We need the middle gear of a small closed gearbox, which passes drive from a 20-tooth gear to a 52-tooth one. Both have module 0.6, a 20° pressure angle and no profile shift. Their axes lie 14.4 mm and 24 mm from this one.

It turns in two 5 × 11 × 5 mm ball bearings whose facing sides are 12.5 mm apart. Their inner rings are 6.9 mm across. Counted from the rear bearing's face, the mating teeth lie from 0.5 to 6.5 mm. A clutch limits the 20-tooth gear to 0.42 N m, and this gear runs at up to about 2,000 rpm, both ways. Five a year.

The centre distances fix 28 teeth: 0.3 × (28 + 20) = 14.4 mm and 0.3 × (28 + 52) = 24 mm. The tooth load is 0.42 N m / 6 mm = 70 N. On a 6 mm face that bends a tooth at about 55 N/mm², and an idler's teeth are bent both ways in every turn. That is too much for a lasting plastic gear, so I use 16MnCr5 with case-hardened teeth.

Gear and shaft are one piece, turned from 20 mm bar and then hobbed, so no pin or key is needed. The journals are ground to 4.98 mm to slide into the bearings. Shoulders of 6.8 mm touch only the inner rings, and each stands 0.15 mm off its bearing, so the shaft cannot be clamped endwise. A 0.6 mm fillet where the long shoulder meets the gear guards against cracks in the quench.

The model, in CadQuery:

```python
"""Idler."""

import math
import cadquery as cq

JOURNAL_D = 4.98
BEARING_W = 5
BEARING_LAND = 6.8
MODULE, BACKLASH = 0.6, 0.08
IDLER_Z = 28
GEAR_ROOM, GEAR_FACE = 12.5, (0.5, 6.5)  # along a shaft, from its first bearing
HUB_FILLET = 0.6
GEAR_FLOAT = 0.15
END_CHAMFER = 0.3


def polar(radius, degrees):
    return radius * math.cos(math.radians(degrees)), radius * math.sin(math.radians(degrees))


def flank(pitch_radius, module, backlash, count=6):
    """One flank of a 20 degree involute tooth: (radius, angle from the tooth's middle), root to tip."""
    pressure = math.radians(20)
    base, root, tip = pitch_radius * math.cos(pressure), pitch_radius - module * 1.25, pitch_radius + module
    half = (module * math.pi / 2 - backlash) / (2 * pitch_radius) + math.tan(pressure) - pressure
    radii = [max(base, root) + (tip - max(base, root)) * k / (count - 1) for k in range(count)]
    points = [(r, half - math.tan(math.acos(base / r)) + math.acos(base / r)) for r in radii]
    return [(root, points[0][1])] * (root < base - 0.02) + points


def teeth(count, span, module, backlash):
    """A toothed disc between two z, with a tooth on +x."""
    side = flank(module * count / 2, module, backlash, 3)
    outline = cq.Workplane("XY", origin=(0, 0, span[0]))
    for k in range(count):
        up, down = ([polar(r, 360 * k / count + s * math.degrees(a)) for r, a in side] for s in (-1, 1))
        outline = outline.lineTo(*up[0]) if k else outline.moveTo(*up[0])
        if len(side) > 3:
            outline = outline.lineTo(*up[1])
        outline = outline.threePointArc(*up[-2:]).lineTo(*down[-1]).threePointArc(down[-2], down[-3])
        if len(side) > 3:
            outline = outline.lineTo(*down[0])
    return outline.close().extrude(span[1] - span[0])


# A gear cut on its shaft, with a journal on each side
journals = (
    cq.Workplane("XY", origin=(0, 0, -BEARING_W))
    .circle(JOURNAL_D / 2)
    .extrude(GEAR_ROOM + 2 * BEARING_W)
    .faces("<Z or >Z")
    .edges()
    .chamfer(END_CHAMFER)
)
lands = (
    cq.Workplane("XY", origin=(0, 0, GEAR_FLOAT))
    .circle(BEARING_LAND / 2)
    .extrude(GEAR_ROOM - 2 * GEAR_FLOAT)
)

result = (
    journals.union(lands)
    .union(teeth(IDLER_Z, GEAR_FACE, MODULE, BACKLASH))
    # rounded against cracks in the quench
    .edges("%CIRCLE")
    .edges(cq.selectors.NearestToPointSelector((0, 0, GEAR_FACE[1])))
    .fillet(HUB_FILLET)
)
```
